Between a robot's tool flange and the square body of a laser head, this piece fixes where the beam stands; the head is lifted off and must return to the same place. From the flange's face and axis, y across and z up, the flange (ISO 9409-1-50-4-M6, 82 mm across) has M6 threads 10 mm deep on a 50 mm circle at 45°, a 31.5 mm recess 6 mm deep, and a 6 mm pin standing 7 mm out at z = 25, while the head's flat rear face is 31 mm ahead, 92 mm wide, with four M5 screws reaching 10 mm past it at y = ±35, z = 0 and −44, and 6 mm pin holes at y = ±35, z = −22. The tool weighs up to 12 kg, and the wrist can bring 130 N m of bending; 60 a year.

Both bolt patterns fall in the same area, so the order of fastening decides the layout. The bracket goes on the flange first, with its four M6 heads sunk from the front. They clamp 16 mm of metal and lie in 15 mm deep counterbores, well below the face that the head closes. M6 × 25 screws then use 9 of the flange's 10 mm of thread.

A 31.46 mm spigot, 4 mm high, centres it in the recess, and an 8 mm deep hole takes the flange's pin. On the front two 6 mm pins bring the head back to its place.

At worst the wrist's 130 N m puts about 130 / 0.044 / 2 = 1.5 kN in each M5 screw. With 10 mm engaged, two diameters, aluminium threads hold that.

So it is one 88 × 94 × 35 mm block of 6061-T6, light on the wrist, milled from two sides and anodised.

The model, in FreeCAD:

```python
"""Head bracket. The origin is the tip of the laser head's nozzle, x forward: the flange's face lies at x = -77 and its axis at y = 0, z = 310."""

import math
import FreeCAD as App
import Part
from FreeCAD import Vector

PITCH = {3: 0.5, 4: 0.7, 5: 0.8, 6: 1, 8: 1.25, 10: 1.5, 12: 1.75, 16: 2, 20: 2.5, 24: 3}  # ISO 261, coarse
TAP_DRILL = {3: 2.5, 4: 3.3, 5: 4.2, 6: 5, 8: 6.8, 10: 8.5, 12: 10.2, 16: 14, 24: 21}
CLEARANCE = {3: 3.4, 4: 4.5, 5: 5.5, 6: 6.6, 8: 9, 10: 11, 12: 13.5, 16: 17.5}  # ISO 273, medium
COUNTERBORE = {3: 6.5, 4: 8, 5: 10, 6: 11, 8: 15, 10: 18, 12: 20, 16: 26}
DOWEL_LENGTH = {4: 10, 5: 12, 6: 16, 8: 20, 10: 24}  # ISO 2338
FIT = 0.04
FLANGE_OUT = 75
BEAM_OUT, TIP_DOWN = 152, 310  # the nozzle's tip from the wrist centre
MAIN_BLOCK = 92
FORWARD, BACK = Vector(1, 0, 0), Vector(-1, 0, 0)


def polar(r, angle, centre=(0, 0)):
    return centre[0] + r * math.cos(math.radians(angle)), centre[1] + r * math.sin(math.radians(angle))


def circle_of(d, count, start=0, centre=(0, 0)):
    return [polar(d / 2, start + 360 * i / count, centre) for i in range(count)]


def corners(length, width, centre=(0, 0)):
    return [(centre[0] + i * length / 2, centre[1] + j * width / 2) for i, j in ((1, -1), (1, 1), (-1, 1), (-1, -1))]


def spots(x, points):
    return [Vector(x, y, z) for y, z in points]


def drill(place, way, d, depth):
    """A blind hole that ends in the drill's point."""
    hole = Part.makeCylinder(d / 2, depth, place, way)
    return hole.fuse(Part.makeCone(d / 2, 0, 0.3 * d, place + way * depth, way))


def tap(place, way, d, depth):
    """Threads are drawn at their major diameter; a blind one has its tap drill's hole under it."""
    core = drill(place, way, TAP_DRILL[d], depth + 2.5 * PITCH[d])
    return core.fuse(Part.makeCylinder(d / 2, depth, place, way))


def clear(place, way, d, grip, sink):
    """A clearance hole through the grip, and a counterbore that rises by sink over it."""
    hole = Part.makeCylinder(CLEARANCE[d] / 2, grip, place, way)
    return hole.fuse(Part.makeCylinder(COUNTERBORE[d] / 2, sink, place + way * grip, way))


BRACKET_X = (FLANGE_OUT - BEAM_OUT, -MAIN_BLOCK / 2)
TOOL_SCREWS = spots(BRACKET_X[0], circle_of(50, 4, 45, (0, TIP_DOWN)))  # ISO 9409-1-50-4-M6
TOOL_DOWEL = Vector(BRACKET_X[0], 0, TIP_DOWN + 25)
HEAD_SCREWS = spots(BRACKET_X[1], corners(70, 44, (0, 288)))
HEAD_SCREW_DEPTH = math.ceil(40 - 30 + 2 * PITCH[5])  # length less grip, and two pitches
HEAD_DOWELS = spots(BRACKET_X[1], [(-35, 288), (35, 288)])


def make_head_bracket():
    rear, front = BRACKET_X
    width = MAIN_BLOCK - 4
    bracket = Part.makeBox(front - rear, width, 350 - 256, Vector(rear, -width / 2, 256))
    bracket = bracket.makeFillet(12, [e for e in bracket.Edges if e.BoundBox.XLength > 1])

    # Spigot in the flange's bore, with a chamfered end
    r = (31.5 - FIT) / 2
    spigot = Part.makeCylinder(r, 3.5, Vector(rear - 3.5, 0, TIP_DOWN), FORWARD)
    spigot = spigot.fuse(Part.makeCone(r - 0.5, r, 0.5, Vector(rear - 4, 0, TIP_DOWN), FORWARD))
    bracket = bracket.fuse(spigot).removeSplitter()

    holes = [clear(p, FORWARD, 6, 16, 20) for p in TOOL_SCREWS]
    holes.append(drill(TOOL_DOWEL, FORWARD, 6, 8))
    holes += [tap(p, BACK, 5, HEAD_SCREW_DEPTH) for p in HEAD_SCREWS]
    holes += [drill(p, BACK, 6, DOWEL_LENGTH[6] / 2 + 1) for p in HEAD_DOWELS]
    for hole in holes:
        bracket = bracket.cut(hole)
    return bracket.removeSplitter()


result = make_head_bracket()
Part.show(result)
```
